This tube closes the outer end of a valve's oil-filled solenoid, guides the armature and lets 50 Hz flux through to it. Measured from its inner end, which is joined flush to a ring of 22 x 17.5 mm, the 17.46 mm armature comes out to 20.1 mm at most, the coil's steel washer (bore 22.2 mm) feeds in flux at 11.7 to 14.4 mm, and a hand pin with a 5.95 mm shank has its 9 x 1.5 mm head at 20.1 to 21.6 mm, its O-ring running between 26 and 34.2 mm and its tip at 39.5 mm. The coil slides on from outside and is held with about 0.9 kN by an M22 x 1.5 nut, threaded from 26 to 36 mm and narrowing to a 13 mm hole at 37 mm; the oil reaches 210 bar and 70 °C, and the yearly need is 100,000.

Flux has to cross this wall to reach the armature, so the tube must be magnetic. I turn it from 430 stainless bar, which also welds to the ring and has a high resistivity against eddy currents. The bore is honed to 17.5 mm after welding, which leaves the armature 0.04 mm of play.

With 22 mm outside, the wall is 2.25 mm. At 210 bar the hoop stress at the bore is 21 × (22² + 17.5²) / (22² - 17.5²) = 93 MPa. Along the axis, oil and nut together give (5,050 + 900) N / 140 mm² = 43 MPa.

The bore stops at 21.6 mm, where the pin's head rests, with a 0.8 mm radius in the corner. The nut's thread starts at 26 mm, on solid metal. Cut over the bore, it would leave only 1.3 mm of wall.

A 6 mm hole guides the pin and seals on its O-ring. Beyond the thread, a 12.5 mm nose carries this hole through the nut to the pin's tip.

CAD program (build123d, mm):

```python
"""Guide tube."""

from build123d import *

STROKE = 2.8
TUBE_D, TUBE_BORE, FLOOR_R = 22, 17.5, 0.8
POLE_END = 18
POLE_FACE = 21
RING_L = 13
ARMATURE_L = 24
ARMATURE_X = POLE_FACE + STROKE
OVERRIDE_BORE = 6
OVERRIDE_HEAD_L = 1.5
IDLE = STROKE + 0.5  # the room behind an armature, into which the other solenoid pushes it
OVERRIDE_X = ARMATURE_X + ARMATURE_L + IDLE
TUBE_X, TUBE_END, TUBE_NOSE_D = POLE_END + RING_L, 70.5, 12.5
TUBE_SHOULDER = 66
TUBE_L = TUBE_END - TUBE_X
TUBE_FLOOR = OVERRIDE_X + OVERRIDE_HEAD_L - TUBE_X
TUBE_OUTSIDE = [(0, TUBE_D), (TUBE_SHOULDER - TUBE_X - 1, TUBE_D), (TUBE_SHOULDER - TUBE_X, TUBE_D - 2), (TUBE_SHOULDER - TUBE_X, TUBE_NOSE_D),
                (TUBE_L - 0.4, TUBE_NOSE_D), (TUBE_L, TUBE_NOSE_D - 0.8)]
TUBE_INSIDE = [(0, TUBE_BORE), (TUBE_FLOOR, TUBE_BORE), (TUBE_FLOOR, OVERRIDE_BORE + 0.8),
               (TUBE_FLOOR + 0.4, OVERRIDE_BORE), (TUBE_L - 0.25, OVERRIDE_BORE), (TUBE_L, OVERRIDE_BORE + 0.5)]


def half_section(points):
    """The face between (x, diameter) points, to revolve about x."""
    return Face(Wire.make_polygon([(x, d / 2) for x, d in points]))


def circle_at(part, x, d):
    """The circular edge about x that lies at this corner of a half section."""
    return min(part.edges().filter_by(GeomType.CIRCLE), key=lambda edge: abs(edge.arc_center.X - x) + abs(2 * edge.radius - d))


with BuildPart() as tube:
    revolve(half_section(TUBE_OUTSIDE + TUBE_INSIDE[::-1]), Axis.X)
    fillet(circle_at(tube, TUBE_FLOOR, TUBE_BORE), FLOOR_R)

result = tube.part
```
